In a prosthetic upper arm this barrel joins the rotating drive to the elbow below. One is made a year. Depths count from its top face.

- Bearing: 52 outside, 7 wide, from 0.5 down. It carries 7 N m of bending.
- Upper end piece: six evenly spaced M2.5 screws on a 28.5 radius, from above, reaching down to 8.5.
- Gear carrier: it reaches up to 22.3 and must be stopped there. Inside it, 44 must stay clear.
- Tolerance ring round the carrier: 52 outside, 6 wide, from 22.8 to 28.8. It slips at 20 N m on a 50 mm seat, at a friction of 0.15, and is pressed in from below.
- Lower end piece: bore 61, rim at 27, floor at 38, with six M4 cone-point screws pointing inward at 32, evenly spaced and, seen from above, 2° clockwise of the upper six. The barrel must sit firmly on that floor.
- A cover of 62.2 bore slips over the outside.

Bearing and gear must share one axis, so one turned piece holds both seats: 52.03 for the bonded bearing, 52 for the tolerance ring. A 2 mm rib with a 46 bore stands between them and stops the carrier.

The ring loads the wall only lightly. To slip at 20 N m it presses with 20 / (0.15 × 0.025) = 5.3 kN, or 5.4 MPa on its outside. Hoop stress in the 4.5 mm wall is 5.4 × 26 / 4.5 = 31 MPa, and 7075 yields at about 500. Room for the threads and the screws' seats sets the wall instead. The wall is 5 mm at the top, where the M2.5 threads leave about 1.2 on either side. I use 7075 for these thin threaded walls.

The mouth opens to 53 and closes to 52 over 2 mm, which squeezes the ring as it goes in.

The outside is 62, then 60.94 for the last 11.5. That step stays 0.5 above the lower piece's rim, so the end face meets the floor first. The six conical seats lie 0.2 above the screws' line, so tightening draws the barrel down. About 1.5 mm of wall remains behind them.

CAD program (build123d, mm):

```python
"""Rotator barrel. Its top face lies at z = -8, so a depth d from that face is at z = -8 - d."""

import math
from build123d import *

PITCH = {1.6: 0.35, 2: 0.4, 2.5: 0.45, 3: 0.5, 4: 0.7, 8: 1.25}
SUNK_HEAD = 2.24
LEAD = 0.3
RUN = 0.06
BOND = 0.03
DRILL_POINT = 0.3
MOUTH = 0.5  # lead-in of a milled bore
BEARINGS = {"684": (4, 9, 4), "MR106": (6, 10, 3), "7196": (6, 15, 5), "6700": (10, 15, 4), "6706": (30, 37, 4), "6804": (20, 32, 7), "71804": (20, 32, 7), "6808": (40, 52, 7), "71900": (10, 22, 6)}
WAVE_14 = dict(d=50, width=4.5, length=11, cup=36, room=38, boss=23, boss_t=1.4, bore=11, ring_screws=(3, 44, 6), boss_screws=(3, 17, 9))
RING_TOP = -8
RING_FOOT = -35
RING_SPIGOT = 61
RING_END = -46
RING_SCREW_R = 28.5
BARREL_D = 62
ROTATOR_BEARING_Z = (-15.5, -8.5)
SPLINE_Z = -42.8
ROTATOR_RING = (50, 52, 6)
CARRIER_H = 8
BARREL_RIB = (46, 2)
CONE_SEAT, CONE_RISE = (4.5, 4.17), 0.2  # the radial screws' seats lie this much high, so that their points draw the barrel down onto its floor
LOWER_D = 67
LOWER_SCREW_Z = -40
LOWER_SCREW_AT = -2
CUT = Mode.SUBTRACT


def polar(r, angle, centre=(0, 0)):
    return centre[0] + r * math.cos(math.radians(angle)), centre[1] + r * math.sin(math.radians(angle))


def spaced(count, start=0):
    return [start + 360 * k / count for k in range(count)]


def facing(at, out):
    """A place on a face, with its z out of the face."""
    return Location(Plane(at, z_dir=out))


def circle_of(r, angles, z, way=1):
    return [facing((*polar(r, a), z), (0, 0, way)) for a in angles]


def radial(r, angles, z):
    return [facing((*polar(r, a), z), (*polar(1, a), 0)) for a in angles]


def turned(*corners, mode=Mode.ADD):
    """Revolves a half section about z: corners (diameter, z), or (diameter, z, chamfer)."""
    points = []
    for k, corner in enumerate(corners):
        before, p, after = (Vector(c[0] / 2, 0, c[1]) for c in (corners[k - 1], corner, corners[(k + 1) % len(corners)]))
        points += [p + (q - p).normalized() * corner[2] for q in (before, after)] if len(corner) == 3 else [p]
    revolve(Face(Wire.make_polygon(points)), Axis.Z, mode=mode)


def hollowed(places, section):
    tool = Solid.revolve(Face(Wire.make_polygon([(d / 2, 0, z) for d, z in section])), 360, Axis.Z)
    add([place * tool for place in places], mode=CUT)


def drilled(places, d, depth, point=False, sunk=0, above=0):
    """Holes into a face; sunk: the size of the ISO 10642 screw whose head they take."""
    head = SUNK_HEAD * sunk
    mouth = [(0, above), (head + 2 * above, above), (d, (d - head) / 2)] if sunk else [(0, above), (d, above)]
    hollowed(places, [*mouth, (d, -depth), (0, -depth - DRILL_POINT * d * point)])


def tapped(places, size, depth):
    """Blind threads, with the core hole drilled on under the tap."""
    core, bottom = size - PITCH[size], depth + 2 * PITCH[size]
    hollowed(places, [(0, 0), (size, 0), (size, -depth), (core, -depth), (core, -bottom), (0, -bottom - DRILL_POINT * core)])


spigot, seat, face, bore = RING_SPIGOT - RUN, BEARINGS["6808"][1] + BOND, SPLINE_Z + WAVE_14["width"], ROTATOR_RING[1]
(rib, thickness), stop, mouth = BARREL_RIB, face + CARRIER_H, bore + 2 * MOUTH
with BuildPart() as barrel:  # holds the bearing and the spline carrier on one axis, and carries the lower arm; its long lead-in closes the tolerance ring
    turned((mouth, RING_END, 0.5), (spigot, RING_END, 0.5), (spigot, RING_FOOT + 0.5), (BARREL_D, RING_FOOT + 0.5, LEAD), (BARREL_D, RING_TOP, LEAD), (seat, RING_TOP, 0.2), (seat, ROTATOR_BEARING_Z[0]),
           (49, ROTATOR_BEARING_Z[0]), (49, stop + thickness), (rib, stop + thickness), (rib, stop), (bore, stop), (bore, face), (mouth, face - 2))
    tapped(circle_of(RING_SCREW_R, spaced(6), RING_TOP), 2.5, 10)
    drilled(radial(LOWER_D / 2, spaced(6, LOWER_SCREW_AT), LOWER_SCREW_Z + CONE_RISE), *CONE_SEAT, point=True)

result = barrel.part
```
